A folded robot arm is bolted to its spacecraft's deck for launch at three points, and this part is the arm's half of each. It goes into an M10 thread in the arm, where the metal is only 12 mm thick at the thinnest place and its face only 18 mm wide at the narrowest, and is fitted last, from outside, through a 24 mm window in the arm's blanket. The deck's half is an anodised aluminium seat, a 45° hollow cone 22 mm wide at its mouth and 6 mm deep, whose mouth lies 30 mm from the arm's face; an M6 bolt rises through it and pulls with 8 kN, launch adds up to 4 kN sideways, and six are needed a year.

The window allows 24 mm, so the body is 22 mm, the full width of the seat. It is turned from titanium bar: against anodised aluminium it won't cold-weld, and the parts must separate after months in vacuum.

The 45° flank ends in a 12 mm face, 35 mm from the arm. That stops 1 mm short of the seat's floor, so the cone bears on its flanks. At 45°, and without friction, 4 kN sideways lifts the cone with 4 kN, half of what the bolt holds. The tip is tapped M6, 12 mm deep. A stainless bolt drawn to 8 kN can gall in bare titanium, so this thread is given a bonded dry film of molybdenum disulphide, which lasts in vacuum. At most 0.01 mm thick, the film takes up to 0.04 mm off the pitch diameter, so the thread is tapped to 6G, which leaves 0.05 mm beside a 6g bolt. The film also lowers the friction, so the torque that draws the bolt to 8 kN is to be found on a coated thread.

The M10 stud is 13 mm long, with a relief of 7.6 mm at its root so that the shoulder seats flat. On the narrowest face the shoulder overhangs by 2 mm on each side. A 4.2 mm cross hole takes a tommy bar, since the window leaves no room for a spanner.

The foot is the weak spot. If the seat gave no help, 4 kN × 32 mm would be about 130 N m, more than the stud can take. The clamped seat has to share it, and this is to be tested.

CAD program (CadQuery, mm):

```python
"""Lock cone. Screwed on the arm with a tommy bar. Its tip seats in a launch lock, whose release bolt draws it down.
Drawn upside down: z = 0 is the arm's face, and the tip points up."""

import math
import cadquery as cq

LEAD = 0.5  # lead-in chamfer
THREAD_PITCH = {2: 0.4, 2.5: 0.45, 3: 0.5, 4: 0.7, 5: 0.8, 6: 1, 8: 1.25, 10: 1.5, 12: 1.75}
CONE_D = 22
CONE_TIP = 12
CONE_LONG = 35
CONE_THREAD = 10
CONE_STUD = 13
CONE_RELIEF = (7.6, 3)
CONE_TOMMY = 4.2


def run_out(d):
    """How much deeper than its thread a blind hole is drilled."""
    return math.ceil(3 * THREAD_PITCH[d])


(relief, neck), flank = CONE_RELIEF, (CONE_D - CONE_TIP) / 2
# The tip's M6 thread is tapped to 6G, and only it is coated: a bonded dry film of molybdenum disulphide, at most 0.01 thick
cone = (
    cq.Workplane("XY")
    .circle(CONE_D / 2)
    .extrude(CONE_LONG)
    .faces(">Z").edges().chamfer(flank)
    .faces("<Z").edges().chamfer(LEAD)
    .faces("<Z").workplane().circle(relief / 2).extrude(neck)
    .faces("<Z").workplane().circle(CONE_THREAD / 2).extrude(CONE_STUD - neck)
    .faces("<Z").edges().chamfer(1.2)
    .faces(">Z").workplane().hole(6, 12 + run_out(6))
)
tommy = cq.Workplane("YZ", origin=(0, 0, 14)).circle(CONE_TOMMY / 2).extrude(CONE_D, both=True)

result = cone.cut(tommy)
```
